- Cover for the battery opening in the back of a robot's moulded skirt, taken off for service. It also carries the charging socket.
- The skirt is round. Its outline runs straight from a radius of 293 mm at 15 mm above the floor to 237 mm at 205 mm, and on to 143 mm at 392 mm; a 900 mm blend rounds the corner at 205 mm and leaves a radius of 233 mm there.
- Opening: 242 mm wide from 74 to 200 mm up, narrowing to 120 mm at 312 mm.
- Foam gasket, 8 x 1.6 mm, laid 1 mm outside the opening's edge.
- Six M5 rivet nuts in the skirt, heads 1 mm proud. In the plane that touches the skirt 175 mm up: 136 mm either side and 122 mm below that point; 138 mm and 38 mm above; 45 mm and 175 mm above.
- Charging socket with a 16 mm thread, on the centre line 130 mm up.
- The skirt swells and shrinks with moisture. Wet mops, shoes and chair legs reach here.
- 200 a year.

A flat lid can't seal on a skirt that curves both ways, so the hatch repeats the skirt's shape at an even distance. At 200 a year that suits vacuum forming: 3 mm ABS over a single mould, trimmed on a router, drilled, and painted like the skirt.

Its inner face lies 1.1 mm off the skirt. The rivet nuts' heads, 1 mm high, set that gap when the screws are tightened, and the foam is squeezed from 1.6 mm by about a third. Turning harder hardly squeezes it further, but crushes the ABS: a 9.5 mm button head round a 6 mm hole bears on 43 mm², which yields at about 45 MPa or 1.9 kN, and an M5 screw pulls that at about 2 N m. So the screws are tightened to 1 N m.

The outline is 296 mm wide and 321 mm high, narrowing upward like the opening. It covers the gasket all round and leaves a margin for the screws outside it. The screw holes are 6 mm for M5, so the skirt can move by half a millimetre under the hatch. The socket's hole is 16.2 mm, drilled square to the surface so that its flange and nut lie flat.

CAD program (build123d, mm):

```python
"""Battery hatch. Lies over the opening on its gasket; the heads of the rivet nuts set the squeeze.
Drawn in the plane that touches the skirt 175 mm above the floor: the origin is that point, y runs up the skirt and z outward"""

import functools
import math
from collections import namedtuple
from build123d import *

CUT = Mode.SUBTRACT
UP = (0, 0, 1)
BACK = (0, 1, 0)
LEFT = (1, 0, 0)
HEM_Z, WAIST_Z = 15, 828
SKIRT_PROFILE = [(293, HEM_Z, 10), (237, 205, 900), (143, 392, 330), (118, 545, 700), (121, 690, 1000), (140, WAIST_Z - 1, 8), (88, WAIST_Z, 600)]
HATCH_Z, HATCH_WALL, HATCH_GAP = 175, 3, 1.1
HATCH_OUTLINE = [(148, -135, 20), (148, 56, 70), (72, 186, 30)]
HATCH_SCREWS = [(136, -122), (138, 38), (45, 175)]
COVER_HOLE = 6  # for M5: the skirt swells and shrinks under the hatch
INLET_DROP = 45  # height of the charging socket below HATCH_Z
Bore = namedtuple("Bore", "at along d depth tap thread sink ream", defaults=(0, 0, 0, 0))


def bores(holes):
    """What drill, countersink and tap take away; depths run to the drill's point."""
    solids = []
    for h in holes:
        r, point = (h.ream / 2, 0) if h.ream else (h.d / 2, 0.3 * h.d)
        mouth = [(h.sink / 2, -0.5), (h.sink / 2, 0), (r, h.sink / 2 - r)] if h.sink else [(h.tap / 2, -0.5), (h.tap / 2, h.thread), (r, h.thread)] if h.tap else [(r, -0.5)]
        half = Face(Wire.make_polygon([(u, 0, v) for u, v in [(0, -0.5), *mouth, (r, h.depth - point), (0, h.depth)]]))
        solids.append(Plane(h.at, z_dir=Vector(h.along)) * Solid.revolve(half, 360, Axis.Z))
    return solids


def through(plane, d, wall=6):
    """A hole square to a shell, at the origin of the plane."""
    return Bore(tuple(plane.origin), tuple(-plane.z_dir), d, wall + 0.4 * d)


def blended(corners, wall=0):
    """The face inside corners (u, v, blend radius), anticlockwise. With a wall its sides lie so much further in, except a side between two sharp corners, which is an axis."""
    points, edges, ends = [Vector(u, v) for u, v, _ in corners], [], []
    for k, (_, _, r) in enumerate(corners):
        after = (k + 1) % len(points)
        p, q = (points[k] - points[k - 1]).normalized(), (points[after] - points[k]).normalized()
        turn = p.cross(q).Z
        insets = [wall if r or corners[i][2] else 0 for i in (k - 1, after)]
        corner = points[k] + (q * insets[0] - p * insets[1]) / turn
        reach = r and (r - wall * math.copysign(1, turn)) * math.tan(math.radians(p.get_angle(q)) / 2)
        ends.append((corner - p * reach, corner + q * reach))
        if r:
            edges.append(Edge.make_tangent_arc(ends[-1][0], p, ends[-1][1]))
    return Face(Wire(edges + [Edge.make_line(ends[k - 1][1], ends[k][0]) for k in range(len(ends))]))


def both(half):
    """Corners of a symmetric outline from those of one half, listed upward."""
    return [*half, *((-u, *rest) for u, *rest in reversed(half) if u)]


def on_skin(body, start, way):
    """The tangent plane where a line from inside the body comes out; its x lies level."""
    point, normal = max(body.find_intersection_points(Axis(start, way)), key=lambda hit: hit[0].dot(Vector(way)))
    return Plane(point, Vector(UP).cross(normal) if abs(normal.Z) < 0.99 else LEFT, normal)


@functools.cache
def skirt_body(wall=0):
    with BuildPart() as body:
        revolve(Plane.YZ * blended([(0, HEM_Z, 0), *SKIRT_PROFILE, (0, WAIST_Z, 0)], wall), Axis.Z)
    return body.part


@functools.cache
def hatch_plane():
    return on_skin(skirt_body(), (0, 0, HATCH_Z), BACK)


@functools.cache
def hatch_seats():
    return [on_skin(skirt_body(), hatch_plane().from_local_coords((u, v, -100)), hatch_plane().z_dir) for u, v in both(HATCH_SCREWS)]


@functools.cache
def inlet_seat():
    return on_skin(skirt_body(), (0, 0, HATCH_Z - INLET_DROP), BACK).offset(HATCH_GAP)


def hatch_holes():
    seats = [*((seat.offset(HATCH_GAP + HATCH_WALL), COVER_HOLE) for seat in hatch_seats()), (inlet_seat().offset(HATCH_WALL), 16.2)]
    return [through(Plane(hatch_plane().location.inverse() * seat.location), d) for seat, d in seats]


with BuildPart() as hatch:
    extrude(Pos(0, 0, -80) * blended(both(HATCH_OUTLINE)), 100, dir=UP)
    add(hatch_plane().to_local_coords(skirt_body(-HATCH_GAP - HATCH_WALL)), mode=Mode.INTERSECT)
    add(hatch_plane().to_local_coords(skirt_body(-HATCH_GAP)), mode=CUT)
    add(bores(hatch_holes()), mode=CUT)

result = hatch.part
```
